A lid on an outdoor robot is closed by two quarter-turn locks, and each needs something under the deck for its cam to pull against. That is 24 a year.

Take the edge of the hatch, at the underside of the deck, as zero. The deck is 3.2 mm 5052 aluminium, and a wall stands 25.7 mm behind the edge. The lock turns about a vertical axis 24 mm out in the opening. Its steel cam is 16 mm wide and reaches 35 mm from that axis, so its tip ends 11 mm under the deck. It may swing in from either side.

With the lid shut, the cam's upper face must be held 9.4 mm below the deck. Before that, the foam seal holds lid and cam 1.6 mm higher. Allow 100 N on each cam. Mud and grit get in when the lid is open.

The cam has to be drawn down by 1.6 mm as it swings in, and then rest on a flat. That calls for a solid block with a ramp.

The block is 9.4 mm deep, which sets the cam's final height. At the hatch's edge it is 2.4 mm shallower, so a cam that arrives 1.6 mm high still slips under with 0.8 mm to spare. The ramp is 9 mm wide, about 15 degrees, and the last 2 mm of the cam's 11 mm reach ends on the flat. The block goes 18 mm back, which leaves 7.7 mm to the wall for welding.

The cam's tip crosses the edge about 26 mm to one side of the lock, so a length of 60 mm catches it from either direction.

I saw it from bevelled 6061-T6 strip: one cut a piece, and the alloy welds to the deck. The ramp and the flat stay free of paint, which the cam would scrape off.

CAD program (CadQuery, mm):

```python
"""Lock keeper. x = 0 is the hatch's edge, y = 0 the underside of the deck."""

import cadquery as cq

SHEET = 3.2
SEAL_SET = 1
HINGE_PAD = 6.4
LOCK_L = 20
KEEPER, KEEPER_RAMP = (18, 60, LOCK_L - SEAL_SET - HINGE_PAD - SHEET), (9, 2.4)  # the cam's tip rides under the bare bevel and squeezes the gasket

KEEPER_SECTION = [(0, 0), (-KEEPER[0], 0), (-KEEPER[0], -KEEPER[2]), (-KEEPER_RAMP[0], -KEEPER[2]), (0, KEEPER_RAMP[1] - KEEPER[2])]

result = cq.Workplane("XY").polyline(KEEPER_SECTION).close().extrude(KEEPER[1] / 2, both=True)
```
